This is the first intermediate gear in a robot vacuum's wheel drive: it takes 4:1 from the motor and passes 4:1 on to the next wheel. Heights are from the motor's mounting face. The gear turns on a fixed 2 mm steel pin between two bosses, at 8.65 and 15.05 mm. The motor's steel pinion, 18 mm to one side, has 12 teeth, module 0.6, 20°, profile shift +0.35, and spans 11 to 15 mm. The nylon wheel that it drives, 18 mm to the other side, has 48 teeth, shift -0.35, and spans 8.9 to 11.9 mm; a 5 mm post on that axis comes down to 12.05 mm. The gear runs greased in a closed case at 1,275 rpm and sees 0.046 N·m at stall. We need 120,000 a year.

Two 4:1 meshes at 18 mm centres call for a 48-tooth wheel and a 12-tooth pinion in one piece. I mould it in acetal, which runs well against both steel and nylon. Twelve teeth would be undercut, so the pinion is shifted out by 0.35; the wheel is shifted in by as much, and the centres stay at 18 mm.

The pinion's face is 3.6 mm, of which 3.0 mm meshes. At stall the tooth force is 0.046 / 0.0036 = 13 N, and the root stress 13 / (3.0 × 0.6 × 0.3) = 24 MPa, well inside acetal's strength. The wheel carries a quarter of that force, so 2.5 mm is enough. At 29.5 mm over its tips it clears the post by 0.7 mm.

The gear is 6.1 mm long, which leaves 0.3 mm of end play. The wheel is cored to a 1.8 mm web, and the bore is 2.15 mm with a chamfer at the pinion end, to find the pin.

The part in CadQuery (millimetres):

```python
"""First gear. z = 0 is its pinion end, which lies 8.8 above the motor's mounting face."""

import math
import cadquery as cq

MODULE, PINION_TEETH, GEAR_TEETH, ADDENDUM, SHIFT, BACKLASH = 0.6, 12, 48, 0.95, 0.35, 0.14
GEAR_WEB = 1.8
FIRST_GEAR = (8.8, 3.6, 2.5)


def sin(a):
    return math.sin(math.radians(a))


def cos(a):
    return math.cos(math.radians(a))


def gear(module, teeth, z, face):
    """Involute spur gear, 20 degrees. Pinions are shifted out and have a tooth on the x axis; wheels are shifted in and have a gap there."""
    shift = SHIFT if teeth == PINION_TEETH else -SHIFT
    pitch = module * teeth / 2
    base, tip, root = pitch * cos(20), pitch + module * (ADDENDUM + shift), pitch - module * (1.25 - shift)
    involute = lambda r: math.sqrt(max(r / base, 1) ** 2 - 1) - math.acos(min(base / r, 1))
    thick = module * (math.pi / 2 + 2 * shift * math.tan(math.radians(20))) - BACKLASH / 2
    half = lambda r: math.degrees(thick / 2 / pitch + involute(pitch) - involute(r))
    at = lambda r, a: (r * cos(a), r * sin(a))
    step, middle = 360 / teeth, (max(root, base) + tip) / 2
    first = step * (shift < 0) / 2
    outline = cq.Workplane("XY", origin=(0, 0, z)).moveTo(*at(root, first - half(root)))
    for k in range(teeth):
        a = first + step * k
        outline = (
            outline
            .threePointArc(at(middle, a - half(middle)), at(tip, a - half(tip)))
            .lineTo(*at(tip, a + half(tip)))
            .threePointArc(at(middle, a + half(middle)), at(root, a + half(root)))
        )
        if k < teeth - 1:
            outline = outline.lineTo(*at(root, a + step - half(root)))
    return outline.close().extrude(face)


def compound_gear(module, teeth, pinion_face, face, bore=2.15, lead_in=0.3):
    """Pinion below, wheel above; the wheel is cored to an even web."""
    core = (
        cq.Workplane("XY", origin=(0, 0, pinion_face + GEAR_WEB))
        .circle((module * teeth - 6) / 2)
        .circle(6.5 / 2)
        .extrude(face - GEAR_WEB)
    )
    return (
        gear(module, PINION_TEETH, 0, pinion_face)
        .union(gear(module, teeth, pinion_face, face))
        .cut(core)
        .faces("<Z").workplane(origin=(0, 0, 0)).hole(bore)
        # Chamfer on the mouth of the bore
        .edges(cq.selectors.NearestToPointSelector((0, 0, 0))).chamfer(lead_in)
    )


result = compound_gear(MODULE, GEAR_TEETH, *FIRST_GEAR[1:])
```
